Closes the back of a small stepper motor and carries its rear bearing. Heights run inward from the outer back face.
- Stator: end face at 12, rim 54 h5 for 2.5 mm, then 56 across.
- Bearing: 22 across, from 4 to 11, sliding. Behind it go a wave washer 1.2 high and a 0.5 shim. Pocket and stator rim concentric within 0.02.
- Four M3 screws arrive through the stator on a 50 circle, 45° from the cable, and reach 6.2 to 7.3 past its face.
- Winding, board, pins and leads fill the ring from 28 to 50 across, down to height 2.9. At the screws they reach only 44 across, or 44.8 above height 8.
- A 4.6 cable leaves radially at height 5.5 in a rubber grommet, which is laid in from the stator's side.
- At assembly a centre reaches the shaft's end from behind.
- Loads: 68 N across, 30 N along. Indoors, -20 to 50 °C.
- 20,000 a year.

A cup with a hub, four bosses and a side opening suits die casting, and A380 takes the M3 threads directly. The cable notch is cast open toward the stator, 8 mm wide at the floor and widening by 3° a side, so it needs no slide in the die and the grommet drops in.

Register, seat and bearing pocket are turned in one holding to keep them concentric. The pocket floor lies at 2.3, which leaves exactly the room for bearing, washer and shim. The lip is 2.3 long and stops 0.2 short of the 56 mm sheets. After chamfer and undercut it bears over 1.55 mm, which is short, so the end face has to keep the bell square.

Threads are 8.8 deep, beyond the longest screw's 7.3. The drill's point stops 1.7 mm from the back face, so the back stays closed there. A 9 mm hole in the middle lets the centre through.

CAD program (build123d, mm):

```python
"""Rear end bell."""

import functools
import math
from build123d import *

BODY_D = 56
BODY_L = 39
BACK_R = 1.5
SHAFT_HOLE = 9
CHAMFER = 0.3
DRAFT = 1.5
TIES = 4
TIE_CIRCLE = 50
TIE_ANGLE = 45
TIE_D = 3
TIE_PITCH = 0.5
TIE_HOLE = 3.4
TAP_DRILL = TIE_D - TIE_PITCH
TAP_DEPTH = 8.8  # the screws go in 6.2, and 7.3 at most
TAP_DRILL_DEPTH = 9.8
DRILL_POINT = 140
SPOT_ANGLE = 118
SHEET = 0.5
STATOR_SHEETS = 22
FRONT_SHEETS = 9
REAR_SHEETS = 5
BAND_FRONT = 13.5
STACK = SHEET * (FRONT_SHEETS + STATOR_SHEETS + REAR_SHEETS)
STACK_FRONT = BAND_FRONT - SHEET * FRONT_SHEETS
STACK_REAR = STACK_FRONT + STACK
REGISTER_D = 54
REGISTER_BORE = REGISTER_D + 0.01  # G6 on h5
BEARING_D = 22
BEARING_W = 7
BEARING_GAP = 1  # to the stack's end
REAR_BEARING = STACK_REAR + BEARING_GAP
WAVE_H = 1.2  # 2.06 free: it presses with 30 N
SHIM_T = 0.5  # chosen for each motor, to set the wave washer within 0.15
CORE_DRAFT = 2
CAST_R = 1
STOCK = 0.5  # on faces that are turned
RIM_STOCK = 1.2
SEAM = 0.2  # the lips stop short, so that the bells seat on the stack's ends
REAR_LIP = REAR_SHEETS * SHEET - SEAM
UNDERCUT = 0.15  # the sharp edge of the stack clears the corner of the register
ROOM_D = 51.2
BOSS_D = 6.6
BOSS_CIRCLE = 52
HUB_D = 27
REAR_SEAT = BODY_L - STACK_REAR
REAR_RIM = REAR_SEAT + REAR_LIP
REAR_FLOOR = 2
REAR_HUB = 10.5
REAR_POCKET = BODY_L - (REAR_BEARING + BEARING_W + WAVE_H + SHIM_T)
NOTCH_W = 8  # for the grommet
NOTCH_DRAFT = 3
GROMMET_IN = 23


def slope(degrees):
    return math.tan(math.radians(degrees))


def turned(point, degrees):
    """A point of the XY plane, turned about the motor's axis."""
    c, s = math.cos(math.radians(degrees)), math.sin(math.radians(degrees))
    return (point[0] * c - point[1] * s, point[0] * s + point[1] * c)


def half_section(points):
    """The half section through (radius, z) points, for revolving about Z."""
    return Face(Wire.make_polygon([(r, 0, z) for r, z in points]))


TIE_POINTS = [turned((TIE_CIRCLE / 2, 0), TIE_ANGLE + 360 / TIES * k) for k in range(TIES)]


def bell_room(top, floor, d=ROOM_D, boss_d=BOSS_D):
    """The hollow of a bell, with a boss for each tie screw."""
    with BuildPart() as room:
        with BuildSketch(Plane.XY.offset(top)) as plan:
            Circle(d / 2)
            with PolarLocations(BOSS_CIRCLE / 2, TIES, TIE_ANGLE):
                Circle(boss_d / 2, mode=Mode.SUBTRACT)
            fillet(plan.vertices(), 2 * CAST_R)
        extrude(amount=floor - top, taper=CORE_DRAFT)
        fillet(room.edges().group_by(Axis.Z)[0], CAST_R)
    return room.part


def bell_hub(floor, top):
    """The bearing hub as cast, with a radius at its foot."""
    with BuildPart() as hub:
        with Locations((0, 0, floor)):
            Cylinder(HUB_D / 2 + 2 * CAST_R, STOCK, align=(Align.CENTER, Align.CENTER, Align.MAX))
            Cone(HUB_D / 2 + (top + STOCK - floor) * slope(CORE_DRAFT), HUB_D / 2, top + STOCK - floor, align=(Align.CENTER, Align.CENTER, Align.MIN))
        fillet(hub.edges().filter_by(GeomType.CIRCLE).filter_by_position(Axis.Z, floor - 0.01, floor + 0.01).sort_by(SortBy.RADIUS)[0], CAST_R)
    return hub.part


def cored_pocket(pocket, top):
    with BuildPart() as core:
        with BuildSketch(Plane.XY.offset(top + STOCK)):
            Circle((BEARING_D - STOCK) / 2)
        extrude(amount=pocket - top - STOCK / 2, taper=CORE_DRAFT)
        fillet(core.edges().group_by(Axis.Z)[0], CAST_R)
    return core.part


def cored_register(seat, rim):
    r, top = REGISTER_D / 2 - STOCK, rim + RIM_STOCK
    return half_section([(0, seat + STOCK), (r, seat + STOCK), (r + (rim - seat) * slope(2 * CORE_DRAFT), top), (0, top)])


def register_outline(seat, rim):
    """Radius and z of a bell's register, from its mouth down into the undercut at the seat."""
    lip = REGISTER_BORE / 2
    return [(lip + CHAMFER, rim), (lip, rim - CHAMFER), (lip, seat + 3 * UNDERCUT), (lip + UNDERCUT, seat + 2 * UNDERCUT), (lip + UNDERCUT, seat)]


def turned_inside(seat, rim, hub, pocket):
    """What the lathe takes from the open side of a bell: rim, register, seat, hub face and bearing pocket."""
    bore, c = BEARING_D / 2, CHAMFER
    return half_section([(0, pocket), (bore, pocket), (bore, hub - c), (bore + c, hub), (HUB_D / 2 + 1, hub), (HUB_D / 2 + 1, seat), *reversed(register_outline(seat, rim)),
                         (BODY_D, rim), (BODY_D, rim + 2 * RIM_STOCK), (0, rim + 2 * RIM_STOCK)])


def notch_outline(top, width=NOTCH_W):
    """The cable notch, seen along the cable."""
    low, high = width / 2, width / 2 + (top - REAR_FLOOR) * slope(NOTCH_DRAFT)
    with BuildSketch() as notch:
        Polygon((-low, REAR_FLOOR), (low, REAR_FLOOR), (high, top), (-high, top), align=None)
        fillet(notch.vertices().group_by(Axis.Y)[0], CAST_R)
    return notch.sketch


@functools.cache
def rear_casting():
    top = REAR_RIM + RIM_STOCK
    with BuildPart() as casting:
        with BuildSketch():
            Circle(BODY_D / 2 - REAR_RIM * slope(DRAFT))
        extrude(amount=top, taper=-DRAFT)
        fillet(casting.edges().group_by(Axis.Z)[0], BACK_R)
        revolve(cored_register(REAR_SEAT, REAR_RIM), Axis.Z, mode=Mode.SUBTRACT)
        add(bell_room(REAR_SEAT + STOCK, REAR_FLOOR), mode=Mode.SUBTRACT)
        add(bell_hub(REAR_FLOOR, REAR_HUB))
        add(cored_pocket(REAR_POCKET, REAR_HUB), mode=Mode.SUBTRACT)
        extrude(Plane.YZ.offset(GROMMET_IN) * notch_outline(top + 1), amount=BODY_D, mode=Mode.SUBTRACT)
    return casting.part


core, tip = TAP_DRILL / 2, TAP_DRILL / 2 / slope(DRILL_POINT / 2)
with BuildPart() as bell:
    add(rear_casting())
    revolve(turned_inside(REAR_SEAT, REAR_RIM, REAR_HUB, REAR_POCKET), Axis.Z, mode=Mode.SUBTRACT)
    Hole(SHAFT_HOLE / 2)
    with Locations([(x, y, REAR_SEAT) for x, y in TIE_POINTS]):
        CounterSinkHole(TIE_D / 2, TIE_HOLE / 2, TAP_DEPTH, SPOT_ANGLE)
        Hole(core, TAP_DRILL_DEPTH)
        with Locations((0, 0, -TAP_DRILL_DEPTH)):
            Cone(0, core, tip, align=(Align.CENTER, Align.CENTER, Align.MAX), mode=Mode.SUBTRACT)

result = bell.part
```
